- Floor socket for one leg of a motion cockpit. It must let the leg tilt, and bring it back to the centre.
- The leg ends in an acetal dome of 40 mm radius and 39 mm diameter.
- Tilt: up to 5.7 degrees to any side.
- Below: a flat plate of 80 mm diameter and 4 mm thickness, with three holes for M3 screws from underneath, evenly spaced on a 71 mm circle.
- Load: 1,045 N downward in use, up to 6 kN at an end stop. Sideways, up to 0.4 of the downward load must not dislodge the leg.
- If the leg does slip, it must not leave the socket.
- Height above the plate: 30 mm at most, to clear the actuator's body.
- Stands on living-room floors. 1,200 a year.

Everything here is round, so the cup is turned from 6061-T6 bar, 79.5 mm in diameter and 23 mm high, and powder-coated.

The seat is an 18 degree cone. The dome touches it on a ring of 2 x 40 x sin 18° = 24.7 mm diameter and can roll there to any side. The cone alone holds a side load of tan 18° = 0.32 of the weight; with friction of about 0.11 it holds 0.45. A flat floor would let the leg wander.

A 16 mm well in the middle keeps the dome's lowest point 1 mm off the floor, so it always rests on the ring. The floor there is 3 mm, and the plate supports it.

Outside the cone a rim stands up to full height with a 64 mm bore. A leg that slips moves 12.5 mm and meets this wall. The rim is 7.75 mm thick, which gives room for three M3 threads, 8 mm deep from below.

The model, in CadQuery:

```python
"""Cup."""

import math
import cadquery as cq

PITCH = {2.5: 0.45, 3: 0.5, 4: 0.7, 5: 0.8, 6: 1.0, 8: 1.25}
DRILL_POINT = 140
CUP_D, CUP_H, CUP_BORE = 79.5, 23, 64
CUP_SLOPE, CUP_WELL_D, CUP_FLOOR = 18, 16, 3  # a cone, in which the tip's dome swivels and stays centred to 0.45 g
CUP_SCREW_PCD, CUP_SCREWS, CUP_TAP = 71, 3, 8
TIP_DOME = 40
TIP_CLEAR = 1


def turned(points):
    """A round piece from its half section (diameter, z)."""
    return cq.Workplane("XZ").polyline([(d / 2, z) for d, z in points]).close().revolve(360, (0, 0, 0), (0, 1, 0))


def drill_depth(d, depth):
    return depth + 2 * PITCH[d]


def point_length(d):
    return d / 2 / math.tan(math.radians(DRILL_POINT / 2))


def tapped(d, depth):
    """A blind tapped hole, down from z = 0."""
    core, full = d - PITCH[d], drill_depth(d, depth)
    return turned([(0, 0), (d, 0), (d, -depth), (core, -depth), (core, -full), (0, -full - point_length(core))])


def cup_cone(diameter):
    """The height of the cup's cone, which touches the tip's dome."""
    slope = math.radians(CUP_SLOPE)
    return CUP_FLOOR + TIP_CLEAR + TIP_DOME * (1 - 1 / math.cos(slope)) + diameter / 2 * math.tan(slope)


hollow = turned([
    (0, CUP_FLOOR),
    (CUP_WELL_D, CUP_FLOOR),
    (CUP_WELL_D, cup_cone(CUP_WELL_D)),
    (CUP_BORE, cup_cone(CUP_BORE)),
    (CUP_BORE, CUP_H),
    (0, CUP_H),
])

screw_hole = tapped(3, CUP_TAP).val()
underside = cq.Plane(origin=(0, 0, 0), xDir=(1, 0, 0), normal=(0, 0, -1))
screw_holes = (
    cq.Workplane(underside)
    .polarArray(CUP_SCREW_PCD / 2, 0, 360, CUP_SCREWS)
    .eachpoint(lambda loc: screw_hole.moved(loc), True)
)

cup = (
    cq.Workplane("XY")
    .circle(CUP_D / 2)
    .extrude(CUP_H)
    .cut(hollow)
    .faces(">Z")
    .edges()
    .chamfer(1)
    .cut(screw_holes)
)

result = cup
```
